- Carries a circuit board and its plug behind a fan, and lets them float 0.5 mm each way.
- Datum: top of the sheet floor, at a tapped M2.5 collar 0.8 high.
- Floor: 24.8 wide and 0.76 thick, ending 9.5 behind the collar. Two 2.2 holes lie 6.8 behind, 9 either side. Two beads, 1.2 high and 3 wide on top with 45° flanks, at 9 either side, end 4.2 behind.
- Board: 1 thick, 19.8 wide from 6 ahead to 14.5 behind, with wings 29.8 wide from 3.5 ahead to 3 behind; a 6 mm hole over the collar. Pins stand 0.8 below it.
- Plug: 19.8 wide, from 9 to 17 behind, with a 9.6 mm funnel centred 14.2 right and 2.5 above the board's top.
- Fan: 7.5 ahead; its ears leave 26.4 between them, and the screw heads on them end 4.4 ahead.
- The floor's end must not catch on the bay's front edge.
- Plug force 40 N. Air passes above 15 mm. Fire class V-0. 60,000 a year.

The board must be insulated from the steel and free to move, so the holder is a tray of PA6-GF30 V0 with 1 mm walls, moulded in a two-plate mould.

A 5 mm boss over the collar stands in the board's 6 mm hole, which gives 0.5 each way. The boss rises 2 mm above the ledges. The board takes 1 of that, and the rest is float under a washer. The screw clamps the boss, not the board. The 40 N presses on the boss and goes on to the floor through the screw and two 2 mm dowels. The dowels alone would see 6.4 MPa.

The holder's floor arches over the beads, so no bare steel lies under the board. The right cheek is cut low for the funnel. Two runners behind the sheet's end slope up to the rear, and ride over the bay's edge. A tongue with an eye stands on the left.

The model, in CadQuery:

```python
"""Holder. The brief's datum is at x = 0, y = 75.5, z = 0.76; x runs to the right, y to the rear, and z = 0 is the sheet's underside."""

import cadquery as cq

M3 = 3
M2_5 = 2.5
DRAFT = 0.6
T = 0.76
COLLAR_H = {M3: 0.9, M2_5: 0.8}  # drawn and tapped in the die
TONGUE_END = 85
BEAD_X, BEAD_Y, BEAD_L, BEAD_W, BEAD_H, BEAD_R, BEAD_PLAY = 9, 60.5, 36, 3, 1.2, 1, 0.15  # two beads carry the sheet floor from under the fan
DOWELS = [(-9, 82.3), (9, 82.3)]
DOWEL_D = 2
FLOAT = 0.5
HOLDER_WALL, HOLDER_Y0, HOLDER_Y1 = 1, 72, 92.5
CRADLE_W, CRADLE_Y1, CRADLE_TOP, CRADLE_R, CRADLE_INNER_R = 33, 80.3, 7.8, 3.5, 2.1
CHEEK_W, CHEEK_Y0, CHEEK_TOP, CHEEK_R = 23, 83, 9.2, 1.3
STEPS = [(86.5, 2.1), (89, 3.6)]
RIM_LINE = [(HOLDER_Y0, CRADLE_TOP), (CRADLE_Y1, CRADLE_TOP), (CHEEK_Y0, CHEEK_TOP), (HOLDER_Y1, CHEEK_TOP)]
EYE_X, EYE_R, EYE_Z, EYE_RISE, EYE_T = -18.5, 1.5, 9.6, 1.6, 1.2
EYE_Y0, EYE_Y1, EYE_Y2 = 84, 87.3, 89.2
EYE_LINE = [(EYE_Y0, EYE_Z), (EYE_Y1, EYE_Z), (EYE_Y2, EYE_Z + EYE_RISE), (HOLDER_Y1, EYE_Z + EYE_RISE)]
WINDOW_AT, WINDOW_W, WINDOW_L = (-15.3, 88.9), 4, 5
FLOOR_Z, LEDGE_Z = T + HOLDER_WALL, 2.9
APRON_W, APRON_Y, ARCH_GROW, LOW_CHEEK_END = 25, 68.8, 0.35, 88
BOSS_Y, BOSS_D, BOSS_FOOT, BOSS_HOLE, COLLAR_ROOM = 75.5, 5, 7, 2.7, 3.6
RUNNER_X, RUNNER_W, RUNNER_Y0, RUNNER_Y1 = 4, 1.2, 84.3, 89
BOARD_T = 1
BOARD_Z = LEDGE_Z + FLOAT
BOARD_TOP = BOARD_Z + BOARD_T
BOSS_TOP = BOARD_TOP + FLOAT


def beads(top, height=BEAD_H, grow=0):
    """The shape of the sheet floor's two beads: a flat top at that level, and walls at 45 degrees."""
    foot, crest = [
        cq.Sketch().rect(BEAD_W + 2 * (grow + down), BEAD_L + 2 * (grow + down)).vertices().fillet(BEAD_R + grow + down)
        for down in (height, 0)
    ]
    bead = (
        cq.Workplane("XY", origin=(BEAD_X, BEAD_Y, top - height))
        .placeSketch(foot, crest.moved(cq.Location((0, 0, height))))
        .loft(ruled=True)
    )
    return bead.mirror("YZ", union=True)


def holder_tub(inset):
    """The holder's outside, or with an inset of one wall the room in it, which is open at both ends."""
    depth = CHEEK_TOP - T - inset
    cradle = (
        cq.Workplane("XY", origin=(0, (HOLDER_Y0 + CRADLE_Y1) / 2 - inset, CHEEK_TOP))
        .rect(CRADLE_W - 2 * inset, CRADLE_Y1 - HOLDER_Y0)
        .extrude(-depth, taper=DRAFT)
        .faces("<Z")
        .edges(">Y")
        .fillet(CRADLE_INNER_R if inset else CRADLE_R)
    )
    cheeks = (
        cq.Workplane("XY", origin=(0, (HOLDER_Y0 + HOLDER_Y1) / 2, CHEEK_TOP))
        .rect(CHEEK_W - 2 * inset, HOLDER_Y1 - HOLDER_Y0 + 2 * inset)
        .extrude(-depth, taper=DRAFT)
    )
    return cradle.union(cheeks)


def funnel_room():
    """The right cheek stays low, beside the board only, and leaves this room for the plug's funnel"""
    return (
        cq.Workplane("YZ")
        .polyline([(CRADLE_Y1 + 0.5, EYE_Z), (CHEEK_Y0, BOARD_TOP), (LOW_CHEEK_END, BOARD_TOP), (LOW_CHEEK_END, FLOOR_Z), (HOLDER_Y1, FLOOR_Z), (HOLDER_Y1, EYE_Z)])
        .close()
        .extrude(CRADLE_W / 2)
    )


cheek = -CHEEK_W / 2
eye_top = [(y, z + EYE_T) for y, z in EYE_LINE[::-1]]
bends = cq.selectors.BoxSelector((EYE_X, EYE_Y1 - 0.1, EYE_Z - 0.1), (0, EYE_Y2 + 0.1, 2 * EYE_Z))

# tongue with an eye
plan = (
    cq.Workplane("XY")
    .polyline([(cheek, EYE_Y0), (cheek, HOLDER_Y1), (EYE_X, HOLDER_Y1), (EYE_X, EYE_Y1), (EYE_X + EYE_R, EYE_Y0)])
    .close()
    .extrude(2 * EYE_Z)
    .edges("|Z")
    .edges("<X")
    .fillet(EYE_R)
)
window = (
    cq.Workplane("XY")
    .center(*WINDOW_AT)
    .rect(WINDOW_W, WINDOW_L)
    .extrude(2 * EYE_Z)
    .edges("|Z")
    .fillet(HOLDER_WALL)
)
eye = (
    cq.Workplane("YZ", origin=(cheek, 0, 0))
    .polyline(EYE_LINE + eye_top)
    .close()
    .extrude(EYE_X - cheek)
    .edges("|X")
    .edges(bends)
    .fillet(EYE_R)
    .intersect(plan)
    .cut(window)
)

# the left cheek rises to the eye along its whole length
root = (
    cq.Workplane("YZ", origin=(cheek, 0, 0))
    .polyline([(EYE_Y0, CHEEK_TOP), (HOLDER_Y1, CHEEK_TOP)] + eye_top)
    .close()
    .extrude(HOLDER_WALL)
    .edges("|X")
    .edges(bends)
    .fillet(EYE_R)
    .faces(">X")
    .edges()
    .filter(lambda e: e.Center().z > EYE_Z + EYE_T - 0.1)
    .fillet(0.8)
)

arches = beads(LEDGE_Z, LEDGE_Z - FLOOR_Z, ARCH_GROW).intersect(
    cq.Workplane("XY", origin=(0, APRON_Y, 0)).box(CRADLE_W, HOLDER_Y1 - APRON_Y, CHEEK_TOP, centered=(True, False, False))
)

(y0, z0), (y1, z1) = STEPS
outline = (
    cq.Workplane("YZ", origin=(-CRADLE_W, 0, 0))
    .polyline([(HOLDER_Y0, 0), (y0, 0), (y0, z0), (y1, z0), (y1, z1), (HOLDER_Y1, z1)] + RIM_LINE[::-1])
    .close()
    .extrude(2 * CRADLE_W)
    .edges("|X")
    .edges(">Y")
    .edges("<Z")
    .fillet(CHEEK_R)
)
part = holder_tub(0).cut(holder_tub(HOLDER_WALL)).cut(funnel_room()).intersect(outline)

# the holder's floor runs on toward the fan and arches over the sheet's beads, so no steel lies bare under the board
apron = cq.Workplane("XY", origin=(0, APRON_Y, T)).box(
    APRON_W, HOLDER_Y0 - APRON_Y + 1, HOLDER_WALL, centered=(True, False, False)
)
part = part.union(apron).union(arches).cut(beads(T + BEAD_H + BEAD_PLAY, BEAD_H + 2 * BEAD_PLAY))

# two dowels locate the holder and the screw clamps its boss, on which the board floats
dowels = cq.Workplane("XY", origin=(0, 0, 0.2)).pushPoints(DOWELS).circle(DOWEL_D / 2).extrude(T)
boss = cq.Workplane("XY", origin=(0, BOSS_Y, T))
part = (
    part.union(dowels)
    .union(boss.circle(BOSS_FOOT / 2).extrude(LEDGE_Z - T))
    .union(boss.circle(BOSS_D / 2).extrude(BOSS_TOP - T))
    .cut(boss.circle(COLLAR_ROOM / 2).extrude(COLLAR_H[M2_5] + 0.2))
    .cut(boss.circle(BOSS_HOLE / 2).extrude(BOSS_TOP))
)

# two runners lift the sheet's end over the bay's front edge, and are ledges for the board
toe = TONGUE_END + 0.3
runners = (
    cq.Workplane("YZ", origin=(RUNNER_X - RUNNER_W / 2, 0, 0))
    .polyline([(RUNNER_Y0, LEDGE_Z), (RUNNER_Y0, T), (toe, T), (toe, 0), (toe + 0.6, 0), (RUNNER_Y1, FLOOR_Z), (RUNNER_Y1, LEDGE_Z)])
    .close()
    .extrude(RUNNER_W)
    .mirror("YZ", union=True)
)

result = part.union(runners).union(root).union(eye)
```
